A pipe crawler's camera rides on a sled ahead of the wheels. This part is the sled's base, and everything on it turns with the nose. Datum: rear face of the camera's collar and the plane of its foot; x forward, y from the middle to the right.

- Collar: 68 mm wide, x 0 to 35, M4 threads at x 14, y ±17.
- Yoke leg: M4 at x −74 and −88, y 0. Spindle block: M3 at x −80 and −89, y 15.
- Two side rails, 14 mm deep, lower edge 14 mm below the plane. Inner faces at y ±34, stepping in to ±25 ahead of x 101. Holes 7 mm down: M4 at x 86, 48, 10, −19 and −48; M5 at x −75 and −89.
- The camera's head, at x 141, swings to 1.6 mm above the plane.
- Tyres start at x −97.
- Knocks of 200 N at the front; sewage. 60 a year.

Threads in the edges and screws from below both want thickness, while the nose should stay light. So I mill this from 6061 plate, 12 mm thick. In sewage bare 6061 corrodes where the stainless rails and screws touch it, so after milling and tapping it is anodised all over, 15 µm thick, and the screws are set in sealant, threads and heads. Half of the coat grows outward, which takes 0.03 mm off the edge threads' pitch diameter; a standard screw in a 6H thread may have only 0.02 mm to spare, so these are tapped to 6G, which adds another 0.02 mm.

The top is one flat plane, which seats collar, yoke leg and spindle block at the same height. The underside ends 2 mm above the rails' lower edges, so the rails take the scraping. All screw heads are sunk from below.

Two pockets from underneath leave a 3 mm skin. Between them stays a 22 mm land for the collar's screws, and the rear is left solid for yoke and block. Where edge threads stand beside the pockets, the walls are 16 mm thick; the threads need 11 mm with their drill run-out.

At the front the floor narrows from 68 to 49 mm, to fit between the stepped rails. It ends at x −96 behind, which clears the tyres by 1 mm as the nose rolls.

CAD program (CadQuery, mm):

```python
"""Sled floor. Here x runs backward: the brief's datum lies at x = -280, z = 23; y is the same."""

import cadquery as cq

PITCH = {2: 0.4, 2.5: 0.45, 3: 0.5, 4: 0.7, 5: 0.8, 6: 1, 8: 1.25, 10: 1.5, 12: 1.5}
CLEAR = {2: 2.4, 2.5: 2.9, 3: 3.4, 4: 4.5, 5: 5.5}
COUNTERBORE = {2.5: 5, 3: 6, 4: 7.5, 5: 9.5}
YOKE_FEET = [(-206, 0), (-192, 0)]
FLOOR_Z, FLOOR_T, FLOOR_Y, FLOOR_ENDS = 23, 12, 34, (-416, -184)
RAIL_Z = 16
RAIL_JOGGLE = -381
RAIL_FRONT_Y = 25
RAIL_SUNK = (-366, -328, -290, -261, -232)
RAIL_REAR = (-205, -191)
TILT_SCREW = (15, 39)
STAY_SCREWS, STAY_SINK = [(x, TILT_SCREW[0]) for x in (-200, -191)], 5.5
COLLAR_X = -280
COLLAR_FEET = [(-14, y) for y in (-17, 17)]

SLED_COLLAR_SCREWS = [(COLLAR_X + x, y) for x, y in COLLAR_FEET]

(front, rear), low, narrow = FLOOR_ENDS, FLOOR_Z - FLOOR_T, RAIL_FRONT_Y - 0.5
underside = cq.Workplane("XY", origin=(0, 0, low))


def window(u0, u1, v0, v1, r, depth):
    """A round-cornered pocket between its edges, up from the underside."""
    return (
        underside.center((u0 + u1) / 2, (v0 + v1) / 2)
        .rect(abs(u1 - u0), abs(v1 - v0))
        .extrude(depth)
        .edges("|Z")
        .fillet(r)
    )


def tap(body, side, xs, d, depth):
    """Blind threads in one long side, with the tap drill's run-out below."""
    face = cq.Workplane("XZ", origin=(0, side * FLOOR_Y, 0)).pushPoints([(x, RAIL_Z) for x in xs])
    body = body.cut(face.circle(d / 2).extrude(side * depth))
    drill = round(d - PITCH[d], 2)
    return body.cut(face.circle(drill / 2).extrude(side * (depth + 2 * PITCH[d])))


def counterbore(body, points, d, head, depth):
    """Counterbored clearance holes, up from the underside."""
    places = underside.pushPoints(points)
    body = body.cut(places.circle(COUNTERBORE[d] / 2).extrude(head))
    return body.cut(places.circle(CLEAR[d] / 2).extrude(depth))


half = [(rear, FLOOR_Y), (RAIL_JOGGLE + 3, FLOOR_Y), (RAIL_JOGGLE - 18, narrow), (front, narrow)]
floor = (
    underside.polyline(half + [(x, -y) for x, y in half[::-1]])
    .close()
    .extrude(FLOOR_T)
    .edges("|Z")
    .filter(lambda e: abs(e.Center().x - (RAIL_JOGGLE - 18)) < 0.1)
    .fillet(8)
    .edges("|Z and <X")
    .fillet(2)
)

# lightening
floor = floor.cut(window(front + 10, -305, -18, 18, 8, FLOOR_T - 3))
floor = floor.cut(window(-283, -216, -18, 18, 8, FLOOR_T - 3))

for s in (-1, 1):     # tapped to 6G, since the threads are anodised too
    floor = tap(floor, s, RAIL_SUNK, 4, 9.5)
    floor = tap(floor, s, RAIL_REAR, 5, 9.5)
floor = counterbore(floor, SLED_COLLAR_SCREWS + YOKE_FEET, 4, 4, FLOOR_T)
floor = counterbore(floor, STAY_SCREWS, 3, STAY_SINK, FLOOR_T)

result = floor
```
